Design the gear that turns a robot mower's front wheel about its upright kingpin. Heights count from the upper face of the top bearing's inner ring, on which it rests. A 17-tooth pinion of module 1.25 runs 37.5 mm from the axis, its teeth between 4.5 and 12.5 mm; the ratio is 43:17. The kingpin is 14.97 mm thick with one flat, 5.5 mm from its axis, which starts at 0.5 mm and faces away from the pinion when the wheel points straight ahead. It must slide 5 mm down through the gear, until its circlip lands on the gear's top at 12 mm. When the kingpin rises again the gear must stay down; a fixed plate lies above at 15 mm, with a 26.6 mm hole. A fixed lug, 40° wide, between radii of 16.6 and 22 mm and 8.5 mm high, stands on the pinion's side and must stop the steering at 95° each way. A clutch limits this gear's torque to 2.3 N m. Greased, dusty; 6,000 a year.

The gear slides on steel and meets a metal pinion, so acetal suits it, and injection moulding forms teeth, stops and socket at once. At 2.3 N m the tooth force is 2.3 / 0.0269 = 85 N. On a 7 mm face that is about 85 / (7 × 1.25 × 0.4) = 24 MPa at the root, which acetal bears.

A hub of 20 mm stands on the bearing's ring and lifts the teeth to 5 mm. The D-shaped socket has 0.1 to 0.2 mm of play at the flat, so the kingpin can drop; the flat bears over 11 mm.

The underside is hollowed by 4 mm, which leaves a 3 mm web and room for the lug. Two spokes in this hollow, 60° either side of the point opposite the pinion, meet the lug at 95°. A ring-shaped rib on top ends 0.3 mm under the plate and keeps the gear down. A hard kerb blow against the end stop can exceed the clutch's torque, and is to be tested.

CAD program (CadQuery, mm):

```python
"""Steering gear. The bearing's face, from which the brief counts heights, lies at z = 190; the pinion lies toward -x."""

import math
import cadquery as cq

WALL = 3
CORE_DRAFT = 0.55
BEARING_W = 9  # the kingpin's bearings are 6002
STEER = 90
KING_D = 15
KING_COLLAR = 20
KING_FLAT = 5.5
KING_BEARINGS = (160, 181)
MODULE = 1.25
GEAR_TEETH = 43
GEAR_Z = 195
GEAR_W = 7
GEAR_HUB_Z = KING_BEARINGS[1] + BEARING_W
STEER_PLATE_Z = 205
GEAR_RIB_R, GEAR_RIB_Z = 16, STEER_PLATE_Z - 0.3
STEER_STOP = STEER + 5  # here a spoke under the gear meets the fixed lug
STEER_LUG_ANGLE = 40
SPOKE_ANGLE = 10


def lean(height, degrees):
    return height * math.tan(math.radians(degrees))


def wedge(r0, r1, middle, angle, z0, z1, degrees):
    """A drafted block between two radii, whose flanks point at the axis and lie this angle apart at z0."""
    cos, sin = math.cos(math.radians(angle / 2)), math.sin(math.radians(angle / 2))
    return (
        cq.Workplane("XY", origin=(0, 0, z0))
        .polyline([(r * cos, side * r * sin) for r, side in ((r0, -1), (r1, -1), (r1, 1), (r0, 1))])
        .close()
        .extrude(z1 - z0, taper=degrees)
        .rotate((0, 0, 0), (0, 0, 1), middle)
    )


def spun(profile):
    """The solid that a profile of (radius, z) revolves to."""
    return cq.Workplane("XZ").polyline(profile).close().revolve(360, (0, 0, 0), (0, 1, 0))


KING_FLAT_Z = GEAR_HUB_Z + 0.5


def gear_outline(teeth, z, backlash=0.2):
    """Involute teeth of 20 degrees; a tooth stands on +x."""
    pitch = MODULE * teeth / 2
    base, tip, root = pitch * math.cos(math.radians(20)), pitch + MODULE, pitch - 1.25 * MODULE

    def half_angle(r):
        roll = math.acos(min(base / r, 1))
        return (math.pi / 2 - backlash / 2 / MODULE) / teeth + math.tan(math.radians(20)) - math.radians(20) - math.tan(roll) + roll

    def spot(k, r, side):
        angle = 2 * math.pi * k / teeth + side * half_angle(r)
        return r * math.cos(angle), r * math.sin(angle)

    middle = (root + tip) / 2
    outline = cq.Workplane("XY", origin=(0, 0, z)).moveTo(*spot(0, root, -1))
    for k in range(teeth):
        if k:
            outline = outline.lineTo(*spot(k, root, -1))
        outline = (
            outline.threePointArc(spot(k, middle, -1), spot(k, tip, -1))
            .lineTo(*spot(k, tip, 1))
            .threePointArc(spot(k, middle, 1), spot(k, root, 1))
        )
    return outline.close()


top, rim = GEAR_Z + GEAR_W, MODULE * (GEAR_TEETH / 2 - 1.25) - 2.4
gear = gear_outline(GEAR_TEETH, GEAR_Z).extrude(GEAR_W)
gear = gear.cut(spun([(10.4, GEAR_Z), (rim, GEAR_Z), (rim - 0.2, top - WALL), (10.6, top - WALL)]))

hub_r = KING_COLLAR / 2
gear = gear.union(spun([(0, GEAR_HUB_Z), (hub_r, GEAR_HUB_Z), (hub_r + lean(GEAR_Z - GEAR_HUB_Z, 2), GEAR_Z), (0, GEAR_Z)]))

spoke = 180 - STEER_STOP - (STEER_LUG_ANGLE + SPOKE_ANGLE) / 2
for side in (1, -1):  # two spokes end the steering's travel
    gear = gear.union(wedge(KING_COLLAR / 2 - 1, rim + 1, side * spoke, SPOKE_ANGLE, GEAR_Z, top - 1, -CORE_DRAFT))

# under the plate, this rib keeps the gear down when the kingpin rises
gear = gear.union(spun([(GEAR_RIB_R - 1, top), (GEAR_RIB_R + 1, top), (GEAR_RIB_R + 0.9, GEAR_RIB_Z), (GEAR_RIB_R - 0.9, GEAR_RIB_Z)]))

# the kingpin's hole, with one flat at +x
hole_d, flats = KING_D + 0.45, 2 * KING_FLAT + 0.45
hub_face = cq.Workplane("XY", origin=(0, 0, GEAR_HUB_Z))
bore = (
    hub_face.circle(hole_d / 2)
    .extrude(top - GEAR_HUB_Z, taper=CORE_DRAFT)
    .intersect(
        cq.Workplane("XY", origin=(-hole_d / 2, 0, GEAR_HUB_Z))
        .rect(flats + hole_d, 2 * hole_d)
        .extrude(top - GEAR_HUB_Z, taper=CORE_DRAFT)
    )
)
gear = gear.cut(bore)
gear = gear.cut(
    cq.Workplane("XY", origin=(0, 0, GEAR_HUB_Z))
    .circle((KING_D + 0.6) / 2)
    .extrude(KING_FLAT_Z + 0.2 - GEAR_HUB_Z)
)

result = gear
```
